On each side of a wafer cassette a swinging retainer crosses the mouth so that none of thirteen 53 g wafers slides out when it is tipped; 600 are needed a year, and they stay on through 350 °C bakes. With y measured rearwards from the stage plane, which it may not pass, it pivots in 2.9 mm holes on one axis, the front one open from y 9 to 15 behind a 5 mm counterbore, the rear one through a plate whose outer face is at y 200.5, with a flat floor at y 194.5. It must latch with about 7 N into V notches 1.2 mm deep with 30° ramps in an end face at y 4, park in a groove 39 mm from the axis, and be freed by a finger from behind.

One piece of wire can be hinge, barrier and latch. I use 2.5 mm Inconel X-750, bent annealed and then age-hardened at a heat far above the bake's, so it keeps most of its spring in the oven. 17-4PH stainless would keep its spring too, but not its toughness: long service above about 300 °C makes it brittle, however it is aged, and these bakes are 50 °C hotter.

The shape is a flat frame with four corners: a long run, two 39 mm arms that reach the groove, and turned-in pins with 7 mm straight ends. It is drawn as fitted. The free run is bent with 8° of bow; pulled straight, it grips with 0.14 x 410,000 / (39 x 200) = about 7 N, at some 190 MPa.

The front arm is centred at y 3.76, where the round wire touches both ramps. Climbing out, it moves 1 mm forwards and still stays 1.5 mm behind the stage plane.

The rear pin's end meets the floor at y 194.5. That holds the rear arm 2.25 mm off the plate, so a fingertip can catch it. The pins' ends are chamfered 0.4 mm.

The part in OpenSCAD (millimetres):

```openscad
// Bail. Hangs straight down from its pivot axis, the y axis.

$fn = 96;

LENGTH = 200.5;
CHAMFER = 0.4;
SETBACK = 4;                                // y of the notched end face; keeps the front arm behind the stage plane
WIRE_D = 2.5;                               // Inconel X-750, age-hardened after bending
WIRE_R = 2.5;
ARM_L = 39;
PIN_L = 7;                                  // turned-in ends
NOTCH_DEPTH = 1.2;
RAMP_ANGLE = 30;
FRONT_ARM_Y = SETBACK + NOTCH_DEPTH - WIRE_D / 2 / cos(RAMP_ANGLE);     // on both ramps
REAR_ARM_Y = LENGTH + 3.5;                  // stands off the plate, for a finger

eps = 0.01;
span = REAR_ARM_Y - FRONT_ARM_Y;

// straight wire along z, running eps into the bend at each end
module wire(length) {
    translate([0, 0, -eps])
        cylinder(d = WIRE_D, h = length + 2 * eps);
}

// turned-in end along z, chamfered at its tip
module pin() {
    hull() {
        translate([0, 0, -eps])
            cylinder(d = WIRE_D, h = PIN_L - CHAMFER + eps);
        cylinder(d = WIRE_D - 2 * CHAMFER, h = PIN_L);
    }
}

// quarter bend about the origin, starting at angle a
module bend(a) {
    rotate([0, 0, a])
        rotate_extrude(angle = 90)
            translate([WIRE_R, 0])
                circle(d = WIRE_D);
}

// one arm with its pin and bends, drawn flat with the pin along +x
module arm() {
    translate([WIRE_R, 0, 0])
        rotate([0, 90, 0])
            pin();
    translate([WIRE_R, -WIRE_R, 0])
        bend(90);
    translate([0, -WIRE_R, 0])
        rotate([90, 0, 0])
            wire(ARM_L - 2 * WIRE_R);
    translate([WIRE_R, WIRE_R - ARM_L, 0])
        bend(180);
}

module bail() {
    translate([0, FRONT_ARM_Y, 0])
        rotate([90, 0, 90])
            union() {
                arm();
                translate([span, 0, 0])
                    mirror([1, 0, 0])
                        arm();
                translate([WIRE_R, -ARM_L, 0])
                    rotate([0, 90, 0])
                        wire(span - 2 * WIRE_R);
            }
}

bail();
```
